A robot's gripper hangs from the forearm at the wrist, and a levelling rod keeps it from tilting. On the far side one upright piece joins gripper, forearm and rod.

All positions from the wrist pivot, in mm; forward and up are positive.
1. Forearm link, on the outer face: turns at (0, 0) on a screw with a 4 mm shoulder and an M3 thread.
2. Levelling rod, on the inner face: turns at (12, 18) on the same kind of screw. It pushes or pulls with up to 8 N.
3. Gripper plate: 3 thick, its top at -5.5, with a slot 7.2 long and 3.2 wide below the pivot.
4. A clamping plate lies 2.5 above the gripper plate and is screwed down to it. Its outer edge has a notch 14.2 long and 2.4 deep, also centred below the pivot. That edge ends 0.7 inside this piece's outer face, clear of the forearm link.
5. No screws of its own into the gripper plate: there is no room for them.
6. 300 a year.

Both pivots and both plates meet this piece in one upright plane, so it is a flat plate: 3 mm acrylic, laser-cut.

It is held without screws. A tongue 7 long stands 3 deep in the gripper plate and fixes its place. Feet 22 long overall and 2.5 high lie under the clamping plate, which is drawn down on them. The body, 14 wide, rises through the clamping plate's notch and ends 4.5 above the pivot.

From there a horn 8 wide leans forward to the rod's pivot. At 8 N, about 16.5 from the horn's root, it bends with 8 x 16.5 / (3 x 8² / 6) = 4 MPa, which acrylic carries easily.

Both pivot holes are tapped M3, with at least 2.5 mm of sheet round them. The screws' shoulders seat on the faces, one from each side, so forearm and rod run free with no nuts in their way.

The model, in CadQuery:

```python
"""Far cheek. Its horn takes the levelling rod. Forward is -x, up is +y."""

import math

import cadquery as cq

T = 3  # extruded acrylic sheet, 2.85 to 3.15
TAB_LEAD = 0.5  # lead-in on a tab's corners
TAP_D = 3
EAR_T = 2.5
FOREARM_W = 9
ROD_W = 8
FRONT_OFFSET = (-12, 18)
WRIST_RISE = 5.5  # pivot above the gripper plate
CHEEK_W, CHEEK_FOOT_L, CHEEK_TAB_L = 14, 22, 7


def holes(points, d):
    return cq.Workplane("XY").pushPoints(points).circle(d / 2).extrude(T)


def tabs(points, w, h):
    """Tongues of w x h, with a lead-in at each corner."""
    return (
        cq.Workplane("XY")
        .pushPoints(points)
        .rect(w, h)
        .extrude(T)
        .edges("|Z")
        .chamfer(TAB_LEAD)
    )


def bar(start, end, w):
    dx, dy = end[0] - start[0], end[1] - start[1]
    return (
        cq.Workplane("XY")
        .center((start[0] + end[0]) / 2, (start[1] + end[1]) / 2)
        .slot2D(math.hypot(dx, dy) + w, w, math.degrees(math.atan2(dy, dx)))
        .extrude(T)
    )


def cheek_blank():
    """The wrist pivot is the origin. The tab stands in the gripper plate, the feet lie under the clamping plate."""
    return (
        cq.Workplane("XY", origin=(0, -WRIST_RISE, 0))
        .box(CHEEK_W, WRIST_RISE + FOREARM_W / 2, T, centered=(True, False, False))
        .edges("|Z and >Y")
        .fillet(3)
        .union(
            cq.Workplane("XY", origin=(0, -WRIST_RISE, 0))
            .box(CHEEK_FOOT_L, EAR_T, T, centered=(True, False, False))
        )
        .union(tabs([(0, -WRIST_RISE)], CHEEK_TAB_L, 2 * T))
    )


result = (
    cheek_blank()
    .union(bar((0, 1), FRONT_OFFSET, ROD_W))
    .cut(holes([(0, 0), FRONT_OFFSET], TAP_D))
)
```
